- This coupling turns the brush roller of a robot vacuum and lets its owner take the roller out for cleaning, without tools.
- Datum: face of the drive's bearing; distances run toward the roller.
- Drive shaft: a 4.2 mm square from 0 to 4.8 mm, corners turned to 5.6 mm, with an M2 thread in its end.
- Roller: a square socket that begins at 3.0 mm, where it is 9.3 mm across, and narrows evenly to 9.2 mm across at its floor, at 9.2 mm.
- To come out, the roller first tilts by 7 degrees about the coupling, then slides off it.
- 0.16 N m at most, at 1,200 rpm, among dust and hair and without grease.
- 60,000 a year.

Two joints meet in one small part: a fixed one to the shaft, and a loose one that must tilt. Acetal slides dry on the roller's plastic and moulds accurately.

The driving square is 9 mm across, with about 0.13 mm of play on each side. Only a land 2 mm long is parallel. Tilted by 7 degrees it needs 9 cos 7 + 2 sin 7 = 9.2 mm, and still fits the socket, which is 9.24 mm wide at that depth. A fully parallel square 5.7 mm deep in the socket would need 9.6 mm and jam. Behind the land the flats fall away by 8 degrees, more than the tilt; in front they taper by 30 degrees to find the socket.

At 0.16 N m each of four faces bears about 160 / (4 x 4) = 10 N.

A square bore 5 mm deep takes the shaft, and a recess 4.4 mm wide sinks the screw's head. The nose ends at 8.7 mm, 0.5 mm short of the socket's floor.

CAD program (OpenSCAD, mm):

```openscad
// Drive dog. Screwed onto the shaft, it drives the core with four flats, and is crowned so that the roller tilts out. The bearing's face is at z = -6.5, and the roller lies toward -z

$fn = 96;
eps = 0.01;

RIB_DRAFT = 0.5;
SHAFT_TIP = 4.2;

DOG = 9;
neck = -8.4;
z0 = -11.2;
z1 = -13.2;
end = -15.2;
shoulder = -6.5;

// A square at height z0, whose sides lean in by the draft on their way to z1.
module drafted(side, z0, z1, angle = RIB_DRAFT) {
    h = abs(z1 - z0);
    translate([0, 0, z0])
        mirror([0, 0, z1 < z0 ? 1 : 0])
            linear_extrude(height = h, scale = 1 - 2 * h * tan(angle) / side)
                square(side, center = true);
}

module hole(d, z0, z1) {
    translate([0, 0, z0])
        cylinder(d = d, h = z1 - z0);
}

// Opens upward at z0, with a lead-in at the mouth.
module tip_socket(z0, z1, lead_in = 0.3) {
    side = SHAFT_TIP + 0.02;
    drafted(side, z0, z1);
    drafted(side + 2 * (lead_in + eps), z0 + eps, z0 - lead_in - 0.1, 45);
}

difference() {
    union() {
        hull() {
            drafted(DOG, z0, neck, 8);
            drafted(DOG, z1, end, 30);
        }
        translate([0, 0, z0])
            cylinder(d = 8.1, h = shoulder - z0);
    }
    tip_socket(shoulder, shoulder - 5);
    hole(2.2, end - eps, shoulder + eps);
    hole(4.4, end - eps, shoulder - 6);
}
```
